On top of a small outrunner motor, this part joins the magnet ring to the shaft and drives the propeller. All heights are in mm above the motor's foot. The steel ring is 20 mm outside and 18.4 inside, with its upper face at 11.2. Twelve magnets, each 3.5 mm wide, are glued inside it, with their tops at 9.4. The shaft is 2.02 mm thick from 10.1 to 13.1 and continues as a 1.5 mm pin through the propeller, which sits at 13.5 and takes two M2 screws 5 mm apart. Coils below reach 10.4, beginning 4.5 mm from the axis. It turns at 28,000 rpm under load and up to 47,000 without (2800 rpm/V on a full 16.8 V battery), at up to 41 mN·m, and the motor needs cooling air. We need 4,000 a year.

At these speeds everything must run true, so spigot and shaft bore are turned in one chucking from 7075-T6 bar. The spigot is 18.44 mm, a 0.04 mm press in the steel ring. The bore is 2.00 mm, so the shaft is 0.02 mm tight over 3 mm of length.

The spigot's lower end is milled into a comb: twelve notches, 3.56 mm wide and 1 mm deep, which space the magnets and set their height while the glue cures.

A central boss 8 mm across carries the shaft and the propeller. It dips to 10.1, inside the ring of coils, which gives the bore its length without raising the motor. Two M2 threads drive the propeller with 0.041 / 0.005 = 8 N each; a second pair sits at right angles as a spare.

Between boss and rim the top is opened into eight windows for air. The eight spokes left are 0.9 mm wide, and their underside at 11 clears the coils by 0.6 mm.

The part in FreeCAD (millimetres):

```python
"""Bell cap. The spigot ends in a comb, whose notches space and seat the magnets. The bonded bell is balanced to G6.3 with putty between them."""

import math
import FreeCAD as App
import Part
from FreeCAD import Vector

M2 = 2
SHAFT_D = 2
STATOR_H = 5
STATOR_Z = 4.4
POLES = 12
MAGNET_W, MAGNET_PLAY, COMB_H = 3.5, 0.06, 1
BELL_D = 20
RING_BORE = 18.4
RING_TOP = 11.2
CAP_TOP, SEAT_Z, SEAT_D, BELL_BEVEL = 12.2, 13.5, 8, 0.8
SPOKE_W, SPOKE_OFF, WINDOW_R, WINDOW_CORNER = 0.9, 2.6, 8.4, 0.55
RING_PRESS = 0.04
HUB_SCREWS = 5

HUB_HOLES = [(HUB_SCREWS / 2, 0), (-HUB_SCREWS / 2, 0)]
SEAT_HOLES = [*HUB_HOLES, *[(y, x) for x, y in HUB_HOLES]]  # the spare pair lies under the hub


def revolved(profile):
    points = [Vector(r, 0, z) for r, z in profile]
    face = Part.Face(Part.makePolygon(points + points[:1]))
    return face.revolve(Vector(0, 0, 0), Vector(0, 0, 1), 360)


MAGNET_TOP, BOSS_Z, WEB_Z = STATOR_Z + STATOR_H, 10.1, 11
SPIGOT_Z = MAGNET_TOP - COMB_H
SPIGOT_D = RING_BORE + RING_PRESS
CAP_BORE = SHAFT_D
CAP_SPIGOT = [(SPIGOT_D / 2 - 0.2, SPIGOT_Z), (SPIGOT_D / 2, SPIGOT_Z + 0.2), (SPIGOT_D / 2, RING_TOP), (BELL_D / 2, RING_TOP), (BELL_D / 2, CAP_TOP - BELL_BEVEL)]
CAP_CROWN = [(BELL_D / 2 - BELL_BEVEL, CAP_TOP), (WINDOW_R, CAP_TOP), (SEAT_D / 2 + 0.6, SEAT_Z - 0.6), (SEAT_D / 2, SEAT_Z)]
CAP_PROFILE = [(CAP_BORE / 2, BOSS_Z), (SEAT_D / 2, BOSS_Z), (SEAT_D / 2, WEB_Z), (WINDOW_R, WEB_Z), (WINDOW_R, SPIGOT_Z), *CAP_SPIGOT, *CAP_CROWN, (CAP_BORE / 2, SEAT_Z)]


def window(edges):
    """A window prism with rounded upright corners."""
    prism = Part.Face(Part.Wire(edges)).extrude(Vector(0, 0, SEAT_Z))
    uprights = [e for e in prism.Edges if abs(e.CenterOfMass.z - SEAT_Z / 2) < 1e-4]
    return prism.makeFillet(WINDOW_CORNER, uprights)


def bell_windows():
    """Eight windows between four pairs of parallel spokes."""
    hub_r = SEAT_D / 2 + 0.1
    near, far = SPOKE_OFF - SPOKE_W / 2, SPOKE_OFF + SPOKE_W / 2

    # between the two spokes of a pair
    x_in = math.sqrt(hub_r**2 - near**2)
    x_out = math.sqrt(WINDOW_R**2 - near**2)
    a, b = Vector(x_in, -near, 0), Vector(x_out, -near, 0)
    c, d = Vector(x_out, near, 0), Vector(x_in, near, 0)
    inner = window([
        Part.LineSegment(a, b).toShape(),
        Part.Arc(b, Vector(WINDOW_R, 0, 0), c).toShape(),
        Part.LineSegment(c, d).toShape(),
        Part.Arc(d, Vector(hub_r, 0, 0), a).toShape(),
    ])

    # between neighbouring pairs
    reach = math.sqrt(WINDOW_R**2 - far**2)
    diagonal = WINDOW_R / math.sqrt(2)
    a, b, c = Vector(far, far, 0), Vector(reach, far, 0), Vector(far, reach, 0)
    outer = window([
        Part.LineSegment(a, b).toShape(),
        Part.Arc(b, Vector(diagonal, diagonal, 0), c).toShape(),
        Part.LineSegment(c, a).toShape(),
    ])

    return [w.rotated(Vector(0, 0, 0), Vector(0, 0, 1), 45 + 90 * i) for i in range(4) for w in (inner, outer)]


cap = revolved(CAP_PROFILE)

notch_w = MAGNET_W + MAGNET_PLAY
notch = Part.makeBox(3, notch_w, COMB_H, Vector(RING_BORE / 2 - 1.5, -notch_w / 2, SPIGOT_Z))
cap = cap.cut([notch.rotated(Vector(0, 0, 0), Vector(0, 0, 1), i * 360 / POLES) for i in range(POLES)])

cap = cap.cut(bell_windows())
cap = cap.cut([Part.makeCylinder(M2 / 2, SEAT_Z, Vector(x, y, 0)) for x, y in SEAT_HOLES])

result = cap.removeSplitter()
Part.show(result)
```
